The piece wanted here ties a polymer lead nut to its carriage plate. It passes on the thrust and stops the nut from turning.

All heights are from the screw's axis, at mid-nut. The nut has a waist 14 square and 10 long between two flanges, 20 wide and 17 high. The plate's top face is at −3.5, with a keyway in it 10 long along the screw, 34 across and 2 deep. Within the keyway the plate is sunk to −7.2, 14.6 across, for the waist. Windows 22 across clear the flanges, and leave the keyway's walls whole only beyond 11 to each side. M3 screws, 12 long, come up through the plate at 11 to each side and end at +2.6. A fixed rail passes overhead at +9.5.

Thrust reaches 1.5 kN either way. The nut must stay free to float a little across the screw, or it will bind. Damp air; 50 a year.

A yoke dropped over the waist does both jobs and goes on after nut and screw are in place. It is 9.95 long, which gives 0.05 of play between the flanges and in the keyway. Its notch of 14.4 leaves the waist 0.4 to float but not to turn.

Its feet stand on the floor of the keyway, whose walls take the thrust. Beside the windows each foot has 3 × 1.7 of wall to push on, which makes 1,500 / 10.2 = 147 MPa; 6061-T6 yields at about 275. The screws only stop it from tipping. With the push at most 7 mm above the keyway, and the yoke tipping about the edge of its chamfer, 4.7 from the screws, they share 1,500 × 7 / 4.7 = 2.2 kN, about 1.1 kN for each M3, which stainless screws bear.

The top is at +8.8, 0.7 under the rail, which leaves 1.6 of metal over the notch. At 28 wide, each leg is 6.8 and has room for its thread.

It is milled from 6061 with the legs up, then faced to height. The lower edges are chamfered so that the feet seat fully. Tumbled and anodised.

The part in CadQuery (millimetres):

```python
"""Nut holder. A yoke over the nut's square waist; the origin lies on the screw's axis."""

import cadquery as cq

M3_D = 3
LEAD_IN = 0.3  # chamfer at the mouth of every seat and tapped hole
AXIS_DROP = 14.5  # drops are measured down from the rail's top face
BLOCK_DROP = 18  # the carriage plate's top face
KEYWAY_DEPTH = 2
WAIST_AF = 14
WAIST_L = 10
HOLDER_W, HOLDER_DROP, HOLDER_SCREW_Y = 28, 5.7, 11
HOLDER_PLAY, NOTCH_PLAY = 0.05, 0.4  # the nut floats across the screw
HOLDER_T = WAIST_L - HOLDER_PLAY
HOLDER_FOOT, HOLDER_TOP = AXIS_DROP - BLOCK_DROP - KEYWAY_DEPTH, AXIS_DROP - HOLDER_DROP
NOTCH_AF = WAIST_AF + NOTCH_PLAY
SIDES = (-1, 1)
HOLDER_HOLES = [(0, j * HOLDER_SCREW_Y) for j in SIDES]

holder = (
    cq.Workplane("XY", origin=(0, 0, HOLDER_FOOT))
    .box(HOLDER_T, HOLDER_W, HOLDER_TOP - HOLDER_FOOT, centered=(True, True, False))
    .faces("<Z")
    .edges()
    .chamfer(LEAD_IN)
    .cut(cq.Workplane("XY").box(WAIST_L, NOTCH_AF, NOTCH_AF))
    .faces("<Z")
    .workplane(origin=(0, 0, HOLDER_FOOT))
    .pushPoints(HOLDER_HOLES)
    .cskHole(M3_D, M3_D + 2 * LEAD_IN, 90)
)

result = holder
```
